Needed 100,000 times yearly, this piece closes the left front arm of a folding quadcopter from below, carries the rotor's lower bush, stands on the floor 22 mm below and keeps the arm open or folded with 27 N mm. In mm from the arm's underside and its hinge, 4.5 left of the motor's line: the channel is 7.2 wide, narrows over the last 16 toward the hinge to 2.3, and ends 50 out in a pod of 11.3 bore with a ledge at 4; a 7 wide motor lies 4.6 high from 26.2 to 42.7, wedged by two 1.5 cords at 38.9, and warm air must escape. The bush (2.5 body, 1.6 long) seats at 2.2 under the rotor, 1.2 screws enter the arm at 17.5 and, 5.3 to each side, at 43.3, and the body's floor under the hinge, at 1.5, has radial grooves 3.1 from the axis, 31° right of outward with the arm 7° past either stop, so that they press it home; landings push with 2.7 N.

Four jobs go into one ABS moulding, which saves a separate leg and spring. The plate is 1.05 mm thick and fills the channel's mouth. Slots 1.3 mm wide under and behind the motor let its air out, and a rib with the screw ears' bar keeps the cords in place.

The leg stands right under the rotor. Its section is a cross 6.8 mm wide at the top and 3.4 mm at the foot, stiff both ways yet thin enough to mould. A spigot round the bush rises 4 mm to the pod's ledge, so a landing goes into the arm and not through the bush. It is open toward the motor, where the drive comes in.

Toward the hinge the plate steps up into a springy tail 1.7 mm thick. A ridge under it, 0.85 mm high with 50° flanks, drops into the floor's grooves and holds the arm at each end of its swing.

CAD program (CadQuery, mm):

```python
"""Front cover B."""

from math import cos, radians, sin, tan
import cadquery as cq

WALL = 1.0
THIN = 1.05  # the cover's plate and rib, and the arm's walls
SLIM = 0.95  # where room is short
DRAFT = 0.6
LEAN = tan(radians(DRAFT))
PLAY = 0.2
GAP = 0.1
END_PLAY = 0.05
LEAD_IN = 0.3
FAR = 80  # past the end of any piece
CLEAR_D = 1.4
SINK_D = 2.5
ARM_REACH, ARM_OFFSET = 50, 4.5  # pivot to rotor, along and across the arm
FRONT_PIVOT = (16, 22.2, 22)
ARM_W = 9.3
ROTOR = (ARM_REACH, ARM_OFFSET)
NECK_Z0 = 1.7
NECK_INNER_X, NECK_OUTER_X = 8.5, 6  # where the two sides bend toward the hub
NECK_HEADING = 31
HUB_R = 4.0
NECK_WALL = 1.7
NECK_WALL_ENDS = (16, 12)
LEAF_T, LEAF_END_W, LEAF_ROOT_X = 1.7, 2.3, 14.8  # the cover's tail is the detent's spring: 3.3 N on its ridge, 27 N mm at the arm
LEAF_TOP = NECK_Z0 + LEAF_T
RIDGE_AT, RIDGE_L, RIDGE_H, RIDGE_TIP, RIDGE_FLANK = 3.1, 1.2, 0.85, 0.4, 50
POD_R = 6.6
LOWER_BOSS_R = 2.3
EAR_BACK = 6.7
EAR_OUT = 5.3
COVER_EAR_D = 3.5
COVER_EAR_H = 2.0
EARS = [(ARM_REACH - EAR_BACK, ARM_OFFSET + s * EAR_OUT) for s in (1, -1)]
ROOT_SCREW, ROOT_SEAT_D = (17.5, ARM_OFFSET), 4.6
EAR_SINK = 0.6  # shallow, so that the thin rim round the screw's head fills
COVER_SEATS = [*[(at, EAR_SINK, COVER_EAR_H) for at in EARS], (ROOT_SCREW, LEAF_TOP - WALL, LEAF_TOP)]  # each screw of a cover, where its head bears, and where the cover meets the arm
COVER_SADDLE_X = 35.8
COVER_SADDLE_Z = 2.4
OUTLETS, OUTLET_W = [(23.2, 5), (31, 7)], 1.3  # along and length: the motor's warm air leaves through the cover, behind and under the motor
SKIRT_Z, SKIRT_ARC = 4.0, 130  # the cover's spigot in the pod, to each side of the arm's line
SPIGOT_R = POD_R - SLIM - GAP
GATE_POST_AT, GATE_POST_D = 4.1, 1.7  # a post inside the spigot carries the gate, clear of pod and gear
LEG_TOP_W, LEG_FOOT_W, LEG_T = 6.8, 3.4, 1.5
MOTOR_D = 7
MOTOR_L = 16.5
MOTOR_FACE, MOTOR_Z = ARM_REACH - 7.3, 4.6
BUSH_PRESS = 0.06
BUSH_D = 2.5
BUSH_L = 1.6
LOWER_BUSH_Z = 2.2


def polar(r, heading, centre=(0, 0)):
    return centre[0] + r * cos(radians(heading)), centre[1] + r * sin(radians(heading))


def mirrored(half):
    return [*half, *[(-x, y) for x, y in reversed(half)]]


def spoke(heading, width, start, end):
    """A strip that runs out from the origin."""
    return [polar(width / 2, heading + s * 90, polar(r, heading)) for r, s in ((start, 1), (start, -1), (end, -1), (end, 1))]


def inset(points, by):
    """The anticlockwise outline with every side moved inward."""
    moved = []
    for before, here, after in zip([points[-1], *points], points, [*points[1:], points[0]]):
        a = (cq.Vector(*here) - cq.Vector(*before)).normalized()
        b = (cq.Vector(*after) - cq.Vector(*here)).normalized()
        step = by / (1 + a.dot(b))
        moved.append((here[0] - (a.y + b.y) * step, here[1] + (a.x + b.x) * step))
    return moved


def post(at, d, height, z=0):
    """A round post or hole that rises from z."""
    return cq.Workplane(origin=(*at, z)).circle(d / 2).extrude(height)


def arc_wall(r0, r1, start, end, z0, z1):
    """Part of a ring between two headings, with draft."""
    lean = LEAN * (z1 - z0)
    return (
        cq.Workplane("XZ")
        .polyline([(r0, z0), (r1, z0), (r1 - lean, z1), (r0 + lean, z1)])
        .close()
        .revolve(end - start, (0, 0, 0), (0, 1, 0))
        .rotate((0, 0, 0), (0, 0, 1), start)
    )


ARM_INNER_Y, ARM_OUTER_Y = ARM_OFFSET - ARM_W / 2, ARM_OFFSET + ARM_W / 2


def channel_outline(gap=0):
    """The inside of an arm: it narrows through the neck, whose walls are thicker, into the hub."""
    outer_root, inner_root, inner_mouth, outer_mouth = spoke(NECK_HEADING, LEAF_END_W, RIDGE_AT - RIDGE_L / 2 - LEAD_IN, HUB_R)
    inner = [(NECK_INNER_X, ARM_INNER_Y + NECK_WALL), (NECK_WALL_ENDS[0], ARM_INNER_Y + THIN), (ARM_REACH, ARM_INNER_Y + THIN)]
    outer = [(ARM_REACH, ARM_OUTER_Y - THIN), (NECK_WALL_ENDS[1], ARM_OUTER_Y - THIN), (NECK_OUTER_X + NECK_WALL / 2, ARM_OUTER_Y - NECK_WALL)]
    return inset([inner_root, inner_mouth, *inner, *outer, outer_mouth, outer_root], gap)


COVER_BOTTOM = [(-FAR, NECK_Z0), (LEAF_ROOT_X, NECK_Z0), (LEAF_ROOT_X + LEAD_IN, 0), (FAR, 0)]
COVER_TOP = [(-FAR, LEAF_TOP), (LEAF_ROOT_X + LEAF_T, LEAF_TOP), (LEAF_ROOT_X + LEAF_T + LEAD_IN, THIN), (FAR, THIN)]


def crush_seat(d, press, mouth, end):
    """A bore with six flats, which a bush or a stem crushes."""
    r, lead_in = (d - PLAY) / 2, LEAD_IN - END_PLAY
    flats = cq.Workplane(origin=(0, 0, end - 1)).polygon(6, (d - press) / cos(radians(30))).extrude(mouth - end + 2)
    bore = (
        cq.Workplane("XZ")
        .polyline([(0, mouth), (r + lead_in, mouth), (r, mouth - lead_in), (r, end), (0, end)])
        .close()
        .revolve(360, (0, 0, 0), (0, 1, 0))
    )
    return post((0, 0), d + GAP, mouth - end, end).intersect(flats).union(bore)


def ridge(length):
    """The detent's ridge under the cover's tail."""
    run = 1 / tan(radians(RIDGE_FLANK))
    base = RIDGE_TIP / 2 + RIDGE_H * run
    plane = cq.Plane(
        origin=(*polar(RIDGE_AT, NECK_HEADING), NECK_Z0),
        xDir=(*polar(1, NECK_HEADING + 90), 0),
        normal=(*polar(1, NECK_HEADING), 0),
    )
    return (
        cq.Workplane(plane)
        .polyline(mirrored([(RIDGE_TIP / 2, -RIDGE_H), (base, 0)]))
        .close()
        .extrude(length / 2, both=True)
    )


def cover_plate():
    """It fills the channel's mouth, and steps up at its last screw into the detent's spring."""
    side = cq.Workplane("XZ").polyline([*COVER_BOTTOM, *reversed(COVER_TOP)]).close().extrude(FAR, both=True)
    plate = (
        cq.Workplane()
        .polyline(channel_outline(GAP + END_PLAY))
        .close()
        .extrude(LEAF_TOP)
        .union(post(ROTOR, 2 * SPIGOT_R, THIN))
        .intersect(side)
        .union(ridge(RIDGE_L))
    )
    for x, length in OUTLETS:
        slots = (
            cq.Workplane()
            .pushPoints([(x, ARM_OFFSET + s * OUTLET_W) for s in (1, -1)])
            .slot2D(length, OUTLET_W)
            .extrude(THIN)
        )
        plate = plate.cut(slots)
    return plate


def leg(heading):
    """One blade of the leg's cross, from the cover down to the sole."""
    return (
        cq.Workplane(origin=(*ROTOR, 0))
        .slot2D(LEG_TOP_W, LEG_T, heading)
        .workplane(offset=-FRONT_PIVOT[2])
        .slot2D(LEG_FOOT_W, LEG_T - 2 * LEAN * FRONT_PIVOT[2], heading)
        .loft(ruled=True)
    )


def arm_cover():
    """Closes a front arm from below, with a leg under it."""
    # the ears' bar and a rib keep the motor's cords in place
    ear_bar = (
        cq.Workplane(origin=(ARM_REACH - EAR_BACK, ARM_OFFSET, 0))
        .slot2D(2 * EAR_OUT + COVER_EAR_D, COVER_EAR_D, 90)
        .extrude(COVER_EAR_H)
    )
    rib = (
        cq.Workplane(origin=(COVER_SADDLE_X, ARM_OFFSET, 0))
        .rect(THIN, ARM_W - 2 * THIN - 4 * GAP)
        .extrude(COVER_SADDLE_Z)
    )
    motor_seat = (
        cq.Workplane("YZ", origin=(MOTOR_FACE - MOTOR_L / 2, ARM_OFFSET, MOTOR_Z))
        .circle(MOTOR_D / 2 + PLAY)
        .extrude((MOTOR_L + PLAY) / 2, both=True)
    )
    gate_post = (
        cq.Workplane(origin=(ARM_REACH + GATE_POST_AT, ARM_OFFSET, THIN))
        .circle(GATE_POST_D / 2)
        .extrude(SKIRT_Z - THIN, taper=DRAFT)
    )
    skirt = arc_wall(SPIGOT_R - WALL, SPIGOT_R, -SKIRT_ARC, SKIRT_ARC, THIN, SKIRT_Z).translate((*ROTOR, 0))
    bush_seat = crush_seat(BUSH_D, BUSH_PRESS, LOWER_BUSH_Z, LOWER_BUSH_Z - BUSH_L - LEAD_IN).translate((*ROTOR, 0))

    cover = (
        cover_plate()
        .union(ear_bar.cut(motor_seat))
        .union(rib.cut(motor_seat))
        .union(post(ROOT_SCREW, ROOT_SEAT_D, LEAF_TOP))
        .union(post(ROTOR, 2 * LOWER_BOSS_R, LOWER_BUSH_Z))
        .union(skirt)
        .union(gate_post)
        .union(leg(0))
        .union(leg(90))
        .cut(bush_seat)
    )
    for at, head, seat in COVER_SEATS:
        cover = cover.cut(post(at, SINK_D, head)).cut(post(at, CLEAR_D, seat))
    return cover


result = arm_cover().mirror("XZ")
```
